- Keeps the inner rings of two ball bearings apart on the shaft of a fan motor, and turns with them at up to 3,600 rpm.
- Distance between the facing sides of the two rings: 43.6 mm.
- Shaft inside it: 10.004 mm at the bearing seats, 9.8 mm between them. The part must slide over the seats by hand.
- Inner rings: 15.1 mm across. It must not touch the bearings' shields or outer rings.
- Load: up to 92 N along the axis, from 73 N of bearing preload, 14 N of rotor weight and 5 N of air thrust.
- The space is closed and sees little oil mist.
- Quantity: 20,000 a year.

A plain tube is enough. I saw it from drawn S235 tube, 12 mm outside with a 0.9 mm wall. The bore is then 10.2 mm, which slides over the 10.004 mm seats. The outside stays within the inner rings' 15.1 mm, so nothing that stands still is touched.

The section is π/4 × (12² − 10.2²) = 31 mm², and 92 N puts only 2.9 MPa on it. Strength doesn't matter here; squareness does. If the ends were out of square, they would tilt the inner rings and make the bearings run rough. Both ends are therefore ground square to the bore and to the length of 43.6 mm.

The part in CadQuery (millimetres):

```python
"""Spacer."""

import cadquery as cq

TUBE_Z = 34.5
TUBE_TOP = 99
LIP_T = 2
BEARING_W = 8
WAVE_ROOM = 2.9
BEARINGS_Z = (TUBE_Z + LIP_T, TUBE_TOP - WAVE_ROOM - BEARING_W)
SPACER_D, SPACER_WALL = 12, 0.9
SPACER_Z = BEARINGS_Z[0] + BEARING_W
SPACER_L = BEARINGS_Z[1] - SPACER_Z
bore = SPACER_D - 2 * SPACER_WALL

result = cq.Workplane("XY").circle(SPACER_D / 2).circle(bore / 2).extrude(SPACER_L)
```
